Two hydraulic cylinders side by side swing a pair of arms forward. Their rods push on one shared lug between the arms.

Positions in mm: "down" along the arm from its top pivot, "out" forward from the arm's centre line.
- A 19 mm steel cross plate joins the arms, from 140 to 370 down and 31 to 50 out. The lug is fixed to it.
- The rods' common 20 mm pin lies at 525 down, 16 out.
- The rod eyes leave 26.4 mm between them for the lug.
- With the arms drawn in, the 50 mm barrels lie behind the lug. They point from 202 down, -61 out, straight at the pin, and end 52 mm short of it.
- With the arms drawn in, a cross beam stands in front of the lug. Its flat rear face runs from 82 out at 349 down to 70 out at 563 down.
- Each rod pushes up to 22 kN, at full stroke 25 degrees forward of the arm line.
- 150 a year.

The pin hangs 155 mm below the cross plate, and the barrels take the straight way between them. So the lug runs down in front of the barrels and turns back to the pin at its end. It is cut from 25.4 mm plate, which leaves 0.5 mm beside each rod eye.

The bend costs strength, and the beam 3 mm in front of the lug leaves it little room to grow. Just above the pin the neck is about 36 mm deep, and its middle lies some 33 mm in front of the pin. The 44 kN of both rods gives roughly 2.0 kN m there, and with the direct pull about 400 MPa. S355 would yield. I choose 42CrMo4, which must be in its quenched and tempered state, and accept that it has to be preheated for welding.

At the top the lug lies on the plate's front face over 130 mm and hooks under its lower edge, so the push does not rest on one weld. The pin's hole is reamed for a press fit.

The part in OpenSCAD (millimetres):

```openscad
// Rod lug, in its place on the truck with the arms drawn in: x runs to the rear, y to the right, z up from the floor. The arm's top pivot lies at ARM_TOP (x, z).

$fn = 96;

PLATE_25 = 25.4;
LEAD_IN = 0.8;
MAST_REAR = 370;
RAIL_DEPTH = 152.4;
STAGE_STEP = 19;
INNER_X = MAST_REAR - RAIL_DEPTH / 2 - 2 * STAGE_STEP;
ARM_L = 900;
ARM_MID_R = 72;
ARM_FOOT_Z = 125;
FOLDED = 50;
ARM_LEAN = asin(FOLDED / ARM_L);
ARM_TOP_Z = ARM_FOOT_Z + ARM_L * cos(ARM_LEAN);
ARM_PLATE_ALONG = [140, 370];
ARM_PLATE_OUT = 50;
REACH_EYE = [INNER_X - 45, ARM_TOP_Z - 523];
EYE_PIN = 20;
EYE_LUG_R = 22;
ARM_TOP = [INNER_X, ARM_TOP_Z];
eps = 0.01;

function flat(corner) = [corner[0], corner[1]];
function unit(v) = v / norm(v);

// The points of one corner: itself, or the arc that rounds it.
function corner_points(before, corner, after) =
    len(corner) == 2 ? [corner] :
    let (
        here = flat(corner),
        radius = corner[2],
        back = unit(flat(before) - here),
        on = unit(flat(after) - here),
        half = acos(back * on) / 2,
        centre = here + unit(back + on) * radius / sin(half),
        start = here + back * radius / tan(half) - centre,
        from = atan2(start[1], start[0]),
        sweep = sign(cross(-back, on)) * (180 - 2 * half),
        steps = max(2, ceil($fn * abs(sweep) / 360))
    )
    [for (i = [0 : steps])
        let (a = from + sweep * i / steps)
        centre + radius * [cos(a), sin(a)]];

// A face through the corners [u, v], or [u, v, radius] where they are rounded.
module outline(corners) {
    n = len(corners);
    polygon([for (k = [0 : n - 1])
        each corner_points(corners[(k + n - 1) % n], corners[k], corners[(k + 1) % n])]);
}

// A seat of H7 with a lead-in, cut down from z = 0.
module bore(d, depth) {
    rotate_extrude()
        polygon([
            [0, eps],
            [d / 2 + LEAD_IN + eps, eps],
            [d / 2, -LEAD_IN],
            [d / 2, -depth - eps],
            [0, -depth - eps]
        ]);
}

// A plate drawn in (x, z) whose right face lies at y; it is extruded to the left.
module upright(y, thickness) {
    translate([0, y, 0])
        rotate([90, 0, 0])
            linear_extrude(thickness)
                children();
}

// The point [x, z] that lies so far down the inner arm, and so far in front of its centre line.
function on_arm(along, out) = [
    ARM_TOP[0] - along * sin(ARM_LEAN) - out * cos(ARM_LEAN),
    ARM_TOP[1] - along * cos(ARM_LEAN) + out * sin(ARM_LEAN)
];

x = REACH_EYE[0];
z = REACH_EYE[1];
r = EYE_LUG_R;
end = ARM_PLATE_ALONG[1];
back = ARM_PLATE_OUT - 17;

module lug() {
    difference() {
        upright(PLATE_25 / 2, PLATE_25)
            outline([
                on_arm(end - 130, ARM_PLATE_OUT),
                on_arm(end, ARM_PLATE_OUT),
                on_arm(end, back - 21),
                concat(on_arm(end + 122, back), 8),
                [x + r, z + r, 15],
                [x + r, z - r, r],
                [x - 2 * r, z - r, r],
                concat(on_arm(end + 90, ARM_MID_R), 40),
                concat(on_arm(end - 80, ARM_MID_R), 40),
                on_arm(end - 130, ARM_PLATE_OUT + 6)
            ]);
        translate([x, PLATE_25 / 2, z])
            rotate([-90, 0, 0])
                bore(EYE_PIN, PLATE_25);
    }
}

lug();
```
